This ring is the fixed sealing face in an iron gate valve, one on each side of the gate. Measure from the sealing face, going back into the iron. The pocket is 66.5 mm across with its shoulder at 6 mm. A 53 mm hole runs on to 8.5 mm, then a groove of 55 mm, 3.5 mm wide, then the 50 mm waterway, which must stay clear.

The gate's own ring, with a face from 48 to 57 mm across, slides over yours and is pressed on with up to about 5 kN. Water or steam reaches 225 °C, and the ring must neither loosen nor leak behind after cooling. The bench has a rolling tool but no means of heating. We need 12,000 a year.

A press fit is out: brass grows more than iron, so it would yield when hot and be loose when cold. The 66 mm ring slips into its pocket with 0.5 mm to spare and is held from behind instead.

It is turned from C260 tube, which doesn't rust and is soft enough to roll. As turned, the lip is a plain sleeve, 52.8 mm outside and 48.6 mm inside, standing 0.7 mm into the waterway. Rolling pushes that metal outward until the bore is 50 mm and a bead of 55 x 3 mm stands in the groove. The sleeve's volume matches the rolled shape within 1%. The bead and the ring's back pinch the 2.5 mm of iron between them.

The flat face runs from 50 to 64 mm, wider than the ring that slides on it. A 1 mm chamfer outside it leads the gate on.

CAD program (CadQuery, mm):

```python
"""Seat ring. The sealing face lies on z = 0; the lip stands into the bore until it is rolled out."""

import cadquery as cq

CHAMFER = 0.5
PLAY = 0.1  # gap round the lip before rolling, on the radius
BORE = 50
SEAT_D = 66
SEAT_L = 6
SEAT_LEAD = 1
LIP_D, LIP_NECK, LIP_BORE, BEAD_D, BEAD_W = 53, 2.5, 48.6, 55, 3  # its lip is rolled solid into a groove, and pinches the iron rib


def turned(points):
    """A solid of revolution from its half section in the XZ plane."""
    return cq.Workplane("XZ").polyline(points).close().revolve(360, (0, 0, 0), (0, 1, 0))


rolled = True

r, bore, neck, end = SEAT_D / 2, BORE / 2, SEAT_L + LIP_NECK, SEAT_L + LIP_NECK + BEAD_W
if rolled:
    lip = [(LIP_D / 2, SEAT_L), (LIP_D / 2, neck), (BEAD_D / 2, neck), (BEAD_D / 2, end), (bore, end)]
else:
    lip = [(LIP_D / 2 - PLAY, SEAT_L), (LIP_D / 2 - PLAY, end), (LIP_BORE / 2, end), (LIP_BORE / 2, SEAT_L), (bore, SEAT_L)]

result = turned([(bore, 0), (r - SEAT_LEAD, 0), (r, SEAT_LEAD), (r, SEAT_L - CHAMFER), (r - CHAMFER, SEAT_L), *lip])
```
